A robot's wheel arm swings a few degrees on this block, which hangs under the floor plate; two per robot, 400 a year. The pivot axis lies 36 mm below the plate. On it runs a shoulder screw, 16 mm across and 40 mm long from the arm's inner face, in two flanged plastic bushes (18 mm outside, 12 mm long with a 1 mm flange). A 0.5 mm shim and a wave washer, 1 mm when pressed, share the screw's length.

The plate offers M6 clearance holes 30 mm inward from the arm's face and holes for 6 × 16 mm dowels 10 mm from it, both 10 mm to each side of the axis; the dowels stand 7 mm into the plate. A castor sweeps to 23 mm ahead of the axis. At worst the wheel twists the pivot sideways with 31 N m. The floor is wiped, so expect damp.

The shoulder screw settles the length. Of its 40 mm, two flanges, shim and washer take 3.5 mm, so the block is 36.5 mm long. The bushes then sit about 25 mm apart, and 31 N m loads each with some 1,200 N. Over 16 × 12 mm that is 6.3 MPa, which filled nylon stands at this slow swing.

I mill it from 6061-T6. It is 34 mm wide, which keeps 6 mm clear of the castor, and 49 mm high, with 4 mm of metal under the bore. Both lower edges are bevelled by 8 mm. Anodising deals with the damp.

The wheel's load pushes the block's outer end up against the plate and pulls the inner end away, so it suits the block that the screws are at the inner end: 31 N m over 29 mm is about 530 N on each M6. Their threads are 16 mm deep and stop short of the bore. The dowel holes are reamed, since they set the wheel's direction. The hole pattern is symmetrical about the axis, so one block fits either side.

The part in build123d (millimetres):

```python
"""Pivot block. Tapped for either side of the robot.

The origin lies on the pivot axis, halfway along the block; y points up to the plate, z out to the arm.
Of the constants, FLOOR_Z (the plate's underside), PIVOT_Z and BLOCK_LOW are heights above the floor;
ARM_X (the arm's inner face), WALL_SCREW_X, DOWEL_X and BLOCK_X are distances from the robot's middle.
"""

import math
from build123d import *

HEIGHT = 1462
FLOOR_Z = 84
WALL_SCREW_X = 92
PIVOT_Z = 48
ARM_X = 122
BLOCK_W, BLOCK_T, BLOCK_LOW, BLOCK_BEVEL, BLOCK_PITCH, BLOCK_THREAD = 34, 36.5, 35, 8, 20, 16
DOWEL = (6, 16)
DOWEL_X = 112
DOWEL_SEAT = 9
PIVOT_BUSH = (16, 18, 12, 24, 1)  # bore, outside, length, flange and its thickness
BLOCK_X = ARM_X - PIVOT_BUSH[4] - BLOCK_T / 2
PITCH = {3: 0.5, 4: 0.7, 5: 0.8, 6: 1, 8: 1.25, 10: 1.5, 12: 1.75}
LEAD_IN = 0.5
UP, DOWN = (Align.CENTER, Align.CENTER, Align.MIN), (Align.CENTER, Align.CENTER, Align.MAX)
SUB = Mode.SUBTRACT


def tan(angle):
    return math.tan(math.radians(angle))


BLOCK_HOLES, DOWEL_HOLES = ([Location((y, FLOOR_Z - PIVOT_Z, x - BLOCK_X), (-90, 0, 0)) for y in (-BLOCK_PITCH / 2, BLOCK_PITCH / 2)] for x in (WALL_SCREW_X, DOWEL_X))


def rod(d, z0, z1, mode=Mode.ADD):
    with Locations((0, 0, min(z0, z1))):
        Cylinder(d / 2, abs(z1 - z0), align=UP, mode=mode)


def holes(d, points):
    with Locations(*points):
        Cylinder(d / 2, 2 * HEIGHT, mode=SUB)


def blind_threads(d, depth, places):
    """Tapped holes that run down from each place; the drill goes three pitches further."""
    core = (d - PITCH[d]) / 2
    with Locations(*places):
        Cylinder(d / 2, depth, align=DOWN, mode=SUB)
        Cylinder(core, depth + 3 * PITCH[d], align=DOWN, mode=SUB)
        with Locations((0, 0, -depth - 3 * PITCH[d])):
            Cone(0, core, core / tan(59), align=DOWN, mode=SUB)


def pivot_block_outline():
    with BuildSketch() as outline:
        with Locations((0, BLOCK_LOW - PIVOT_Z)):
            Rectangle(BLOCK_W, FLOOR_Z - BLOCK_LOW, align=(Align.CENTER, Align.MIN))
        chamfer(outline.vertices().group_by(Axis.Y)[0], BLOCK_BEVEL)
    return outline.sketch


with BuildPart() as bearing:
    extrude(pivot_block_outline(), BLOCK_T / 2, both=True)
    holes(PIVOT_BUSH[1], [(0, 0)])
    chamfer(bearing.edges().filter_by(GeomType.CIRCLE), LEAD_IN)
    blind_threads(6, BLOCK_THREAD, BLOCK_HOLES)
    with Locations(*DOWEL_HOLES):
        rod(DOWEL[0], 0, -DOWEL_SEAT - 1, SUB)
        with Locations((0, 0, -DOWEL_SEAT - 1)):
            Cone(0, DOWEL[0] / 2, DOWEL[0] / 2 / tan(59), align=DOWN, mode=SUB)

result = bearing.part
```
